- Battery door in the underside of a toy remote. Toy safety requires a tool to open it.
- Datum: the remote's middle, z up from the table it stands on.
- Recess in the case: 36.8 x 63.4 mm, corner radius 2.2 mm, 1.0 mm deep, centred at y -2.5. The cell bay opens in its floor, 33.4 mm wide, from y -27.1 to 21.1.
- Screws of 1.4 mm bite in the case at (0, -31) and (0, 26), above z 2.4. Round pockets there are 5.3 mm wide.
- Three AAA cells lie above it along y, 11 mm apart, their undersides at z 2.05. Springs press on their ends and could bow them out.
- Nothing may stick out below z 0.
- The owner opens it many times. 200,000 a year.

Two screws meet the tool rule directly, so the door has no latch or hooks and the case around it needs no undercuts.

The screws must also be captive. Door holes 1.6 mm wide, 0.2 mm more than the thread, would let both screws fall out of an opened door. A child can swallow them, and a door put back without them opens by hand. So the door's holes are 1.2 mm wide, 0.2 mm less than the thread, and each screw is made to order, 7.5 mm long under its head: a plain neck, 1.0 mm thick and 4.5 mm long, then 3 mm of thread. The case's designer is asked for holes 1.6 mm wide from z 2.4 to 5.6, and 1.1 mm wide above that for the thread to bite. They and their bosses must reach z 9.3, which is clear of the circuit board at z 11.5. The thread is driven through the door once. When the door is opened, the screw leaves its bite after 3.2 mm, and its thread then lies free in the wide part of the hole, 0.2 mm short of the door. So it does not wind itself back through, and the door keeps the screw.

It is a flat ABS plate, 36.4 x 63 mm, with 0.2 mm of play all round. At 1 mm thick it lies flush in its recess. That is too thin to sink a screw head, so a round boss rises at each screw to z 2.4. The head seats at z 1.3, inside the door, with 1.1 mm of plastic to clamp on. The bosses drop into the case's pockets and locate the door before the screws go in. The threads in the case wear a little each time, so the number of openings is to be tested.

Two cross ribs, at y -16 and 11, stop 0.2 mm below the cells. They keep the cells from bowing out under their springs and stiffen the plate across its width. All features draw straight up or down, so the mould is the simplest kind.

CAD program (CadQuery, mm):

```python
"""Cell door."""

from math import radians, tan
import cadquery as cq

DRAFT = 2.0
PLAY = 0.2
FINE_WELL = 3.0
REMOTE_WALL = 1.0
BOX_HALF = 16.6
DOOR_HALF = 18.2
DOOR_SCREWS = [(0, -31), (0, 26)]
AAA = 10.3
AAA_Z = 7.2


def lean(height, draft):
    return abs(height) * tan(radians(draft))


def door_plan(by=0):
    length = DOOR_SCREWS[1][1] - DOOR_SCREWS[0][1] + 6
    return cq.Sketch().rect(2 * (DOOR_HALF + by), length + 2 * by).vertices().fillet(2 + by)


def post(spots, diameter, z0, z1, draft):
    """Round bosses or holes from z0 up to z1; they have the diameter at z1 and widen toward z0 by the draft."""
    return (
        cq.Workplane("XY", origin=(0, 0, z0))
        .pushPoints(spots)
        .circle(diameter / 2 + lean(z1 - z0, draft))
        .extrude(z1 - z0, taper=draft)
    )


SADDLES = (-16, 11)
DOOR_SEAT, DOOR_BOSS = 1.3, 2.4
DOOR_HOLE = 1.2  # passes the screw's 1.0 neck but not its 1.4 thread, so the door keeps the screw

door = (
    cq.Workplane("XY", origin=(0, (DOOR_SCREWS[0][1] + DOOR_SCREWS[1][1]) / 2, 0))
    .placeSketch(
        door_plan(-lean(REMOTE_WALL, DRAFT)),
        door_plan().moved(cq.Location((0, 0, REMOTE_WALL))),
    )
    .loft(ruled=True)
)
door = door.union(post(DOOR_SCREWS, FINE_WELL + 2, REMOTE_WALL, DOOR_BOSS, 3))
door = door.cut(post(DOOR_SCREWS, FINE_WELL, 0, DOOR_SEAT, 3))
door = door.cut(cq.Workplane("XY").pushPoints(DOOR_SCREWS).circle(DOOR_HOLE / 2).extrude(DOOR_BOSS))

saddle_height = AAA_Z - AAA / 2 - PLAY - REMOTE_WALL
saddle_lean = lean(saddle_height, 5)
for y in SADDLES:
    saddle = (
        cq.Workplane("XY", origin=(0, y, REMOTE_WALL))
        .rect(2 * BOX_HALF - 0.6, 1)
        .workplane(offset=saddle_height)
        .rect(2 * BOX_HALF - 0.6 - 2 * saddle_lean, 1 - 2 * saddle_lean)
        .loft(ruled=True)
    )
    door = door.union(saddle)

result = door
```
